- Closes the top of a manipulator's master arm and carries its lift drive.
- Datum: the underside, midway between two guide tubes; x across, y toward the wall.
- Guide tubes: 50 mm, at x = ±97. Each has two M6 threads 11 mm from its centre, on a line 35° from x, mirrored; the outer thread lies toward the wall.
- Side plates: M6 threads at x = ±131.5, y = -35 and 40.
- Shaft blocks on top: M6 threads at x = ±63, y = -44 and -26, and at x = -63, y = 4 and 22. Motor mount: M5 threads at x = -14, y = 12 and 48.
- Two 8 mm wide chains pass at x = ±80, from y = -77 to -27.
- Below: an M6 rope end at (-33, -77), and a sheave fork with M6 threads at (-43.5, -2) and (-22.5, -2).
- The drive's shaft pulls down with up to 1.45 kN.
- The rope, 3.2 mm stainless, runs from its end down, back up over the fork's sheave and down again: it pulls the plate down with three times its tension.
- 100 a year.

Everything bolts to this plate from above or below, so it is one flat piece of 20 mm aluminium, milled, with no threads of its own.

The guide tubes must stand parallel, so they locate in 8 mm deep sockets of 50.1 mm in the underside. The 12 mm above each socket takes the screw heads' clamping.

The chains pass through 12 mm wide slots, open to the front edge, with about 2 mm free on each side. These slots are the weak section. Each shaft block brings 725 N, with 51.5 mm from the slot to the side plate's screws: 37 N m on 84 mm of metal, 20 mm thick but only 12 mm over the socket, or about 10 MPa. The rope asks more: it pulls three times at x = -33, so each kN in it puts 1.9 kN on the nearer side plate and adds 97 N m at that slot, or 26 MPa. Even 3 kN, about half of what breaks such a rope, makes some 90 MPa in all, and 6061-T6 yields at about 240. The thickness therefore serves the sockets and the drive's stiffness more than strength.

The rope end lies 21 mm in front of the straight edge. A lug with filleted roots reaches out to it, which saves making the whole plate deeper.

CAD program (CadQuery, mm):

```python
"""Top plate."""

import math
import cadquery as cq

LANE = 11
SHEAVE_R = 25
FORK_FOOT_X = 10.5
GUIDE_X = 97
GUIDE_D = 50
SOCKET = 8
PLATE_X, PLATE_T, PLATE_BACK = 124, 15, 60
TOP_T = 20
TOP_FRONT = -56
TOP_SCREW_Y = (-35, 40)
PLUG_SCREW_X = 11
PLUG_ANGLE = 35
PLATE_MID = PLATE_X + PLATE_T / 2
CHAIN_X = 80
CHAIN_Y = -52
MOTOR_Y = 30
PILLOW_X = 52
PILLOW_T = 22
PILLOW_SCREWS = (8, 26)
MOTOR_X = -8
MOUNT_T = 12
MOUNT_SCREW_Y = 18
ROPE_LANE = -3
ROPE_ANCHOR, TOP_SHEAVE = (ROPE_LANE * LANE, CHAIN_Y - SHEAVE_R), (ROPE_LANE * LANE, CHAIN_Y + 2 * SHEAVE_R)
CLEAR = {3: 3.4, 4: 4.5, 5: 5.5, 6: 6.6, 8: 9, 10: 11, 12: 13, 16: 17}


def polar(radius, angle, centre=(0, 0)):
    return centre[0] + radius * math.cos(math.radians(angle)), centre[1] + radius * math.sin(math.radians(angle))


def both(a, b):
    return [(-a, b), (a, b)]


def slot_heading(side):
    """The heading of the line through a guide tube's two screws: from its centre inward and toward the front edge."""
    return 270 - side * (90 - PLUG_ANGLE)


def plug_screws():
    return [polar(r, slot_heading(s), (s * GUIDE_X, 0)) for s in (-1, 1) for r in (-PLUG_SCREW_X, PLUG_SCREW_X)]


def pillow_blocks():
    """Side, shaft's y and the way that the foot points."""
    return [(-1, CHAIN_Y, 1), (1, CHAIN_Y, 1), (-1, MOTOR_Y, -1)]


def pillow_screws():
    return [(s * (PILLOW_X + PILLOW_T / 2), y + way * d) for s, y, way in pillow_blocks() for d in PILLOW_SCREWS]


MOUNT_SCREWS = [(MOTOR_X - MOUNT_T / 2, MOTOR_Y + s * MOUNT_SCREW_Y) for s in (-1, 1)]

# The rope lug tapers from a 16 mm radius inside the plate to 8 mm round the anchor
LUG_ROOT = (ROPE_ANCHOR[0], TOP_FRONT + 10)
lean = math.degrees(math.asin((16 - 8) / (LUG_ROOT[1] - ROPE_ANCHOR[1])))
lug = (
    cq.Workplane("XY")
    .moveTo(*polar(16, 180 + lean, LUG_ROOT))
    .lineTo(*polar(8, 180 + lean, ROPE_ANCHOR))
    .threePointArc(polar(8, 270, ROPE_ANCHOR), polar(8, -lean, ROPE_ANCHOR))
    .lineTo(*polar(16, -lean, LUG_ROOT))
    .close()
    .extrude(TOP_T)
)

# Plate, with the inside corners at the lug rounded for the cutter
plate = (
    cq.Workplane("XY")
    .center(0, (TOP_FRONT + PLATE_BACK) / 2)
    .rect(2 * (PLATE_X + PLATE_T), PLATE_BACK - TOP_FRONT)
    .extrude(TOP_T)
    .edges("|Z")
    .fillet(2)
)
lug_corners = cq.selectors.BoxSelector(
    (ROPE_ANCHOR[0] - 20, TOP_FRONT - 0.1, -1),
    (ROPE_ANCHOR[0] + 20, TOP_FRONT + 0.1, TOP_T + 1),
)
plate = plate.union(lug).edges("|Z").edges(lug_corners).fillet(8)

# Chain slots, open to the front
slots = (
    cq.Workplane("XY")
    .pushPoints(both(CHAIN_X, -55))
    .slot2D(50 + 12, 12, 90)
    .extrude(TOP_T)
)
plate = plate.cut(slots)

# Guide tube sockets with a lead-in chamfer
sockets = (
    cq.Workplane("XY")
    .pushPoints(both(GUIDE_X, 0))
    .circle((GUIDE_D + 0.1) / 2)
    .extrude(SOCKET)
)
plate = plate.cut(sockets).faces("<Z").edges(cq.selectors.RadiusNthSelector(-1)).chamfer(0.5)

# Screw holes
m6_holes = [
    ROPE_ANCHOR,
    *[(TOP_SHEAVE[0] + s * FORK_FOOT_X, TOP_SHEAVE[1]) for s in (-1, 1)],
    *plug_screws(),
    *pillow_screws(),
    *[p for y in TOP_SCREW_Y for p in both(PLATE_MID, y)],
]
screws = (
    cq.Workplane("XY")
    .pushPoints(m6_holes)
    .circle(CLEAR[6] / 2)
    .extrude(TOP_T)
    .pushPoints(MOUNT_SCREWS)
    .circle(CLEAR[5] / 2)
    .extrude(TOP_T)
)

result = plate.cut(screws)
```
